A liquid tank hangs below a drone on a flat tray, and the tray hangs from two parallel carbon rails. Two of these brackets, one near each end of the tray, make the link. That is 1,000 a year.

Datum: midway between the rails, on the line through their axes. The rails are 10 mm in diameter at ±30 mm. The tray's top face is 27 mm below. The tray is 44 mm wide and 1.6 mm thick, with 2.4 mm holes at ±9 mm, 40.5 mm from its middle along the rails, for 2.2 x 9.5 tapping screws from below.

The deck is 12.5 mm above the rails' axes. Along the rails, each bracket should butt against a rubber grommet whose face is 43 mm from the tray's middle.

Tank, pump and liquid weigh 0.7 kg and can be lifted at 2.5 g, which makes 17.2 N. The pump sits toward one end, so their centre of mass lies about 20 mm from the tray's middle, and the bracket at that end carries about 13 N. The rails are slid in lengthwise at assembly.

With 13 N on the more heavily loaded bracket, or 6.5 N per rail, strength hardly matters. Screw depth and mouldability set the sizes.

I make it a flat frame, 5 mm thick, in PA6-GF30. The mould parts in the middle plane, the rings and openings draw straight, and one slide forms the two screw pilots.

Closed rings hold the rails, since these slide in from the end. Their bore is 10.2 mm for a free fit and their outside 16 mm, which leaves 4.5 mm below the deck. Each ring's wall, 2.9 x 5 mm on either side, sees about 0.22 MPa.

Sloping struts run from the rings to a foot 32 mm wide, narrower than the tray. A slot through each strut thins the section. The bar over the foot is 9.5 mm deep. Its 1.8 mm pilots go in 8.5 mm, while the screws reach 7.9 mm past the tray, so they never bottom.

The model, in build123d:

```python
"""Tray bracket. Hangs on both rails, which run along Y through z = 0."""

from build123d import *

PILOT = 1.8
TUBE_D = 10
SLIP = 0.2
RAIL_X = 30
HANGER_T = 5
TAPPING_L = 9.5
PILOT_L = TAPPING_L - 1
BRACKET_H, BRACKET_FOOT, BRACKET_SCREWS = 27, 32, 18
ABOVE = (Align.CENTER, Align.CENTER, Align.MIN)

foot, bar = BRACKET_FOOT / 2, PILOT_L + 1
with BuildPart() as bracket:
    with BuildSketch(Plane.XZ) as outline:
        Polygon((-foot, -BRACKET_H), (foot, -BRACKET_H), (RAIL_X + 5, -3), (RAIL_X - 7, 1), (foot - 7, bar - BRACKET_H),
                (7 - foot, bar - BRACKET_H), (7 - RAIL_X, 1), (-RAIL_X - 5, -3), align=None)
        fillet(outline.vertices().group_by(Axis.Y)[1], 3)
        with GridLocations(2 * RAIL_X, 1, 2, 1):
            Circle(TUBE_D / 2 + 3)
            Circle((TUBE_D + SLIP) / 2, mode=Mode.SUBTRACT)
        for side in (1, -1):
            with Locations((side * 20.5, -13.5)):
                SlotCenterToCenter(9, 3, rotation=side * 54, mode=Mode.SUBTRACT)
    extrude(amount=HANGER_T / 2, both=True)
    with Locations([(i * BRACKET_SCREWS / 2, 0, -BRACKET_H) for i in (1, -1)]):
        Cylinder(PILOT / 2, PILOT_L, align=ABOVE, mode=Mode.SUBTRACT)

result = bracket.part
```
